A robot's camera head pans on one motor and tilts on another. This bracket joins the two. Datum: the pan axis and the top face of the pan hub.
- Pan hub: 30 mm across, three M4 threads on a 21 mm circle.
- Tilt axis: level, 41 mm above the hub.
- Tilt motor: 65 mm round, its face 29 mm left of the pan axis and its 12 mm shaft pointing left. It takes three M4 screws on a 52 mm circle.
- A hub on that shaft turns 34 mm left of the pan axis.
- The camera's carrier swings round the tilt axis at 37 mm radius.
- Load: 2.5 kg, centred 95 mm above the tilt axis, with 3 g jolts.
- The camera's cables need tying here.
- Used outdoors, 25 a year.

Two faces at right angles call for one bent sheet. Steel suits a zoom camera, because aluminium of the same thickness would flex three times as far. Between the motor's face and the turning hub there are 5 mm; 4 mm sheet fills them and leaves 1 mm of air.

The upright's top is rounded to 33 mm about the tilt axis, so the camera's carrier clears it by 4 mm at every tilt. The motor bolts on inside, above the base, which keeps its weight near the pan axis. Its underside clears the base by 4.5 mm, enough for low screw heads.

A sideways jolt of 74 N at about 130 mm puts some 55 MPa into the bend, 66 mm wide. A 6 mm hole in the base takes a cable tie. The part is laser-cut, bent once and zinc plated.

The model, in CadQuery:

```python
"""Pan yoke."""

import math
import cadquery as cq

CLEAR = {3: 3.4, 4: 4.5, 5: 5.5, 6: 6.6, 8: 9, 10: 11}  # ISO 273 medium
LUG_T = 6
ROOT_R = 26
HEAD_SHAFT_D = 12
HEAD_HUB_L = 14
HEAD_HUB_CIRCLE = 21
YOKE_TIE = (12, -25)
TIE_HOLE = 6
PLATFORM_TOP = ROOT_R + LUG_T
YOKE_Z = PLATFORM_TOP + 1 + HEAD_HUB_L
TILT_Z = 88
YOKE_X, HEAD_T, TILT_CIRCLE = -33, 4, 52


def circle_of(d, count, start=0, centre=(0, 0)):
    """Points on a pitch circle."""
    angles = [math.radians(start + k * 360 / count) for k in range(count)]
    return [(centre[0] + d / 2 * math.cos(a), centre[1] + d / 2 * math.sin(a)) for a in angles]


HUB_SCREWS = circle_of(HEAD_HUB_CIRCLE, 3, 180)
TILT_SCREWS = circle_of(TILT_CIRCLE, 3, 90)

rise = TILT_Z - YOKE_Z
yoke = (
    cq.Workplane("XZ")
    .polyline([
        (YOKE_X, rise + 33),
        (YOKE_X, 0),
        (22, 0),
        (22, HEAD_T),
        (YOKE_X + HEAD_T, HEAD_T),
        (YOKE_X + HEAD_T, rise + 33),
    ])
    .close()
    .extrude(33, both=True)
    .edges(cq.selectors.NearestToPointSelector((YOKE_X, 0, 0)))
    .fillet(2 * HEAD_T)
    .edges(cq.selectors.NearestToPointSelector((YOKE_X + HEAD_T, 0, HEAD_T)))
    .fillet(HEAD_T)
)

round_top = (
    cq.Workplane("YZ", origin=(YOKE_X, 0, 0))
    .moveTo(-33, 0)
    .lineTo(33, 0)
    .lineTo(33, rise)
    .threePointArc((0, rise + 33), (-33, rise))
    .close()
    .extrude(22 - YOKE_X)
)
tilt_holes = (
    cq.Workplane("YZ", origin=(YOKE_X, 0, rise))
    .circle((HEAD_SHAFT_D + 2) / 2)
    .pushPoints(TILT_SCREWS)
    .circle(CLEAR[4] / 2)
    .extrude(HEAD_T)
)
base_holes = (
    cq.Workplane("XY")
    .pushPoints(HUB_SCREWS)
    .circle(CLEAR[4] / 2)
    .pushPoints([YOKE_TIE])
    .circle(TIE_HOLE / 2)
    .extrude(HEAD_T)
)

result = yoke.intersect(round_top).cut(tilt_holes).cut(base_holes)
```
